A slot in a robot's painted chest panel has to be closed with a dark, blind insert. The slot is 104 mm long and 26 mm high, with fully round ends. The panel there is 3 mm thick and curved about a vertical axis, with an outside radius of 140 mm. Behind it, the inner face stays a plain cylinder for 16.5 mm above and below the slot's middle and 60 mm to each side. The insert goes in from behind, and a display stands in front of it, so nobody presses on it. Dry indoor air; 200 a year.

With no load, the insert only has to fit a curved slot neatly and stay put. Printing in PA12 gives the stepped, curved shape without a tool, which suits 200 a year.

The pane is 0.3 mm smaller than the slot all round and sits 0.5 mm below the panel's face, so small errors in the routed slot or the wall don't make it stand proud. Behind it, a flange laps the slot by 3 mm all round. At 110 x 32 mm it stays on the plain part of the cylinder. The flange follows the panel's inner radius less 0.1 mm for glue, and it is 1.5 mm thick, enough for a glued part that nobody touches. The back is one smooth curve, so the pane itself is about 4 mm thick.

The part in build123d (millimetres):

```python
"""Chest window. It is blind, since the screen stands before it; its flange is glued behind the floor of the scoop, the panel's hollow round the slot.
It faces -y, with the slot's middle at x = 0 and z = 0; the axis of the panel's curve stands at y = 41.6."""

from build123d import *

WALL = 3  # formed shells
TAPE = 0.1  # glue line between shells
SHELL_R = 107.5
SEAM = 0.5
CHEST_R = SHELL_R - WALL - TAPE
CHEST_SLOT = (104, 26)
CHEST_SCOOP = (140, 6, 22, 40)
CHEST_LIP = 3
BLANK_T = 1.5


def scoop_axis():
    return Pos(Y=CHEST_SCOOP[0] + CHEST_SCOOP[1] - CHEST_R)


floor = CHEST_SCOOP[0]
back = floor - WALL - TAPE
with BuildPart() as window:
    for grow, r in ((CHEST_LIP, back), (-0.3, floor - SEAM)):  # the flange, and the pane that fills the slot
        with BuildPart(mode=Mode.ADD):
            with BuildSketch(Plane.XZ):
                SlotOverall(CHEST_SLOT[0] + 2 * grow, CHEST_SLOT[1] + 2 * grow)
            extrude(amount=SHELL_R)
            with Locations(scoop_axis()):
                Cylinder(r, 2 * CHEST_SLOT[1], mode=Mode.INTERSECT)
    with Locations(scoop_axis()):
        Cylinder(back - BLANK_T, 2 * CHEST_SLOT[1], mode=Mode.SUBTRACT)

result = window.part
```
